The large wheel of a robot's first roll stage hangs under a pinion, on the same upright shaft. Heights are from the pinion's lower face, negative downward.

- The pinion ends in a 5.98 mm spigot, 4 long, and six M3 threads on a 12 mm circle.
- Belt from the motor: HTD 3M, 9 mm wide, 105 teeth, middle at -6.7. It must not run off downward.
- The pinion's own belt, with its back at 24.6 mm diameter, needs something to run on at height 0.
- The forearm's floor is at -16.2. Cast bosses leave a free radius of 51.5 mm at the end of the belt's adjustment.
- Torque 4.2 N m peak, speed 1,150 rpm, with frequent reversing.
- 1,000 a year are needed.

Reversing makes inertia costly, so this is a dished wheel in 6061-T6, turned and then toothed on the mill. The tooth tips come to 99.5 mm diameter.

The toothed face is 11 mm high for the 9 mm belt. Below it a flange of 102 mm, 1.5 thick, keeps the belt from dropping, and stays 0.5 mm inside the free radius. The whole wheel is 13.7 mm high, 2.5 mm clear of the floor.

On top a 30 mm boss stands 1.2 mm proud, and the pinion's belt runs on its face. From below an 86 mm dish leaves a web 4.8 mm thick and a rim of about 5.4 mm under the teeth. The screw heads lie in the dish.

A 6 mm hole centres the wheel on the spigot. Six M3 screws carry the torque by friction: 4.2 / 0.006 = 700 N, or 117 N each.

The part in CadQuery (millimetres):

```python
"""Reduction pulley."""

import math
import cadquery as cq

CLEARANCE = {3: 3.4, 4: 4.5, 5: 5.5, 6: 6.6, 8: 9}  # ISO 273
HTD = {3: dict(land=0.38, back=0.8, depth=1.3, root=1, tip=0.3, tooth=[(0.4, 1.14), (0.8, 0.7), (1, 0)], newtons=160),
       5: dict(land=0.57, back=1.17, depth=2.2, root=1.6, tip=0.45, tooth=[(0.6, 1.94), (1.3, 1.2), (1.65, 0)], newtons=460)}
GROOVE_FLARE, GROOVE_RUN_OUT = 7, 15
MOTOR_BELT = dict(pitch=3, width=9, teeth=121, large=105, small=24, z=15.5)  # 84 N at the motor's peak; set to 50 N a span, which is 86 N on its shaft, 17 mm from its face
FACE_3M = 11
BELT_SEAT = 1.2
WHEEL_BOSS_D = 30
WHEEL_WEB = 6
WHEEL_DISH = 86
SPIGOT_D = 6
WHEEL_FLANGE_D, WHEEL_FLANGE_T = 102, 1.5
WHEEL_PCD, WHEEL_SCREWS = 12, 6


def tan(degrees):
    return math.tan(math.radians(degrees))


def polar(r, degrees, x=0, y=0):
    return x + r * math.cos(math.radians(degrees)), y + r * math.sin(math.radians(degrees))


def pitch_radius(belt, wheel):
    return belt[wheel] * belt["pitch"] / (2 * math.pi)


def tip_radius(belt, wheel):
    return pitch_radius(belt, wheel) - HTD[belt["pitch"]]["land"]


WHEEL_T = BELT_SEAT + FACE_3M + WHEEL_FLANGE_T


def gap_plan(belt, wheel, z):
    """A tooth gap on the +x axis: a round bottom, flared flanks, and a radius at each tip."""
    form, tip = HTD[belt["pitch"]], tip_radius(belt, wheel)
    bottom, narrow = tip - form["depth"], form["root"] * tan(45 - GROOVE_FLARE / 2)
    wide = narrow + form["depth"] * tan(GROOVE_FLARE)
    corner = math.sqrt(tip**2 - wide**2)
    wide = narrow + (corner - bottom) * tan(GROOVE_FLARE)
    run_out = math.degrees(math.asin(wide / tip)) + 90 - GROOVE_RUN_OUT
    setback = form["tip"] * tan((run_out - GROOVE_FLARE) / 2)

    root_x, root_y = polar(form["root"], 90 + GROOVE_FLARE, bottom + form["root"])
    flank_x, flank_y = polar(-setback, GROOVE_FLARE, corner, wide)
    tip_x, tip_y = polar(setback, run_out, corner, wide)
    out_x, out_y = polar(1.5 * form["tip"], run_out, corner, wide)
    return (
        cq.Workplane("XY", origin=(0, 0, z))
        .moveTo(root_x, -root_y)
        .threePointArc((bottom, 0), (root_x, root_y))
        .lineTo(flank_x, flank_y)
        .tangentArcPoint((tip_x, tip_y), relative=False)
        .lineTo(out_x, out_y)
        .lineTo(tip + 1, out_y)
        .lineTo(tip + 1, -out_y)
        .lineTo(out_x, -out_y)
        .lineTo(tip_x, -tip_y)
        .tangentArcPoint((flank_x, -flank_y), relative=False)
        .close()
    )


r, hole, dish, boss, flange, low = tip_radius(MOTOR_BELT, "large"), SPIGOT_D / 2, WHEEL_DISH / 2, WHEEL_BOSS_D / 2, WHEEL_FLANGE_D / 2, WHEEL_FLANGE_T - WHEEL_T

gap = gap_plan(MOTOR_BELT, "large", low).extrude(FACE_3M).val()
grooves = (
    cq.Workplane("XY")
    .polarArray(0, 0, 360, MOTOR_BELT["large"])
    .eachpoint(lambda loc: gap.moved(loc))
)

pulley = (
    cq.Workplane("XZ")
    .polyline([(hole, 0), (boss, 0), (boss, -BELT_SEAT), (r, -BELT_SEAT), (r, low), (flange, low), (flange, -WHEEL_T), (dish, -WHEEL_T), (dish, -WHEEL_WEB), (hole, -WHEEL_WEB)])
    .close()
    .revolve(360, (0, 0), (0, 1))
    .cut(grooves)
    .copyWorkplane(cq.Workplane("XY"))
    .polarArray(WHEEL_PCD / 2, 0, 360, WHEEL_SCREWS)
    .hole(CLEARANCE[3])
)

result = pulley
```
